Stacked sheets form the iron core of an eight-pole servo rotor, 56 mm long in two equal packs, turning at 3,000 rpm. The shaft is 24.04 mm across with one straight keyway, 4 mm wide, its floor at 10.7 mm radius; each pole is a magnet 14.6 mm wide with a flat underside 20.5 mm from the axis, 1.65 mm thick at its edges, under a tight bandage that only the magnets may touch. The two packs' poles must stand 7.5 degrees apart to cancel cogging, preferably with one kind of sheet, and balancing putty needs somewhere to go; at 5,000 motors a year that makes 560,000 sheets of 0.5 mm.

At 560,000 a year a progressive die is the clear choice, in M400-50A electrical steel, 0.5 thick.

The sheet's bore is 24, a press fit on the shaft, with a 3.94 tab for the keyway. I set the tab 3.75 degrees off a pole's middle. A pack turned over then has its poles 3.75 degrees to the other side, so one sheet gives the full 7.5 on a straight keyway. The tab's tip, at 11 radius, clears the keyway's floor by 0.3.

Eight flats take the magnets in pockets 14.8 wide. The ribs left between them locate the magnets and stand 1.3 above the flats, below the magnets' 1.65 edges, so the bandage never touches them.

Eight 4 mm holes on a 16.5 radius lie under the ribs. They lighten the core and hold the putty.

CAD program (build123d, mm):

```python
"""Rotor lamination."""

import math
from build123d import *

SHEET = 0.5
SLOTS = 12
POLES = 8
ROTOR_BORE = 24
RIB_R = 23
MAGNET_AT = 20.5
MAGNET_W = 14.6
SKEW = 180 / math.lcm(SLOTS, POLES)
KEY_W = 4
KEY_PLAY = 0.06
KEY_TIP = 11
LIGHT_D, LIGHT_R = 4, 16.5


def polar(r, degrees):
    return r * math.cos(math.radians(degrees)), r * math.sin(math.radians(degrees))


MAGNET_POCKET = MAGNET_W + 0.2
LIGHT_HOLES = [polar(LIGHT_R, 360 / POLES * (k + 0.5)) for k in range(POLES)]


def rotor_bore_outline():
    with BuildSketch() as bore:
        Circle(ROTOR_BORE / 2)
        with PolarLocations(KEY_TIP, 1, 90 - SKEW / 2):
            Rectangle(KEY_W, KEY_W - KEY_PLAY, align=(Align.MIN, Align.CENTER), mode=Mode.SUBTRACT)
    return bore.sketch


with BuildPart() as sheet:
    with BuildSketch():
        Circle(RIB_R)
        with PolarLocations(MAGNET_AT, POLES):  # what stays between the pockets locates the magnets
            Rectangle(RIB_R, MAGNET_POCKET, align=(Align.MIN, Align.CENTER), mode=Mode.SUBTRACT)
        add(rotor_bore_outline(), mode=Mode.SUBTRACT)
        with Locations(*LIGHT_HOLES):
            Circle(LIGHT_D / 2, mode=Mode.SUBTRACT)
    extrude(amount=SHEET)

result = sheet.part
```
